- A user may stand behind the pane that the robot is cleaning. This part carries the remote's infrared signal from the robot's underside up to a receiver.
- Heights from the glass, all on one upright axis:
  - chassis underside at 25 mm;
  - seat at 30 mm, on a boss about 7.4 mm across;
  - hole through the seat 4.5 mm across at the top, 4.4 at the bottom;
  - main board's underside at 54 mm, with the receiver hanging from it. Leave it at least 5 mm.
- No load beyond handling. Wet cloths turn close by, so water must not get in round it.
- 50,000 a year, fitted by hand from above.

The signal has to cross more than 20 mm between floor and receiver, so a plain pane in the floor would lose most of it. A clear polycarbonate rod keeps the light inside by reflection at its sides.

The rod runs from 25 mm, level with the underside, to 48.2 mm, which leaves 5.8 mm for the receiver. A flange 6.8 mm across and 1.5 thick rests on the seat, sets the height, and gives a ring for glue that also keeps water out. Below it the rod is 4.3 mm, an easy fit in the hole.

Both lengths taper away from the flange by 0.55 degrees. The mould can then part at the flange and be gated on it, so the polished ends carry no mark.

CAD program (CadQuery, mm):

```python
"""Floor window. A clear rod from the chassis's underside to the infrared receiver under the main board, for a user behind the pane."""

import math
import cadquery as cq

LEAST_DRAFT = 0.55
BASE_Z = 25
PIPE_D = 4.4
PIPE_FLANGE = (6.8, 1.5)
PIPE_SEAT_Z = 30
PIPE_TOP = 48.2


def tan(degrees):
    return math.tan(math.radians(degrees))


flange, thick = PIPE_FLANGE
flange_top = PIPE_SEAT_Z + thick
lower_r = (PIPE_D - 0.1) / 2
upper_r = PIPE_D / 2

window = (
    cq.Workplane("XZ")
    .polyline(
        [
            (0, BASE_Z),
            (lower_r - (PIPE_SEAT_Z - BASE_Z) * tan(LEAST_DRAFT), BASE_Z),
            (lower_r, PIPE_SEAT_Z),
            (flange / 2, PIPE_SEAT_Z),
            (flange / 2, flange_top),
            (upper_r, flange_top),
            (upper_r - (PIPE_TOP - flange_top) * tan(LEAST_DRAFT), PIPE_TOP),
            (0, PIPE_TOP),
        ]
    )
    .close()
    .revolve(360, (0, 0), (0, 1))
)

result = window
```
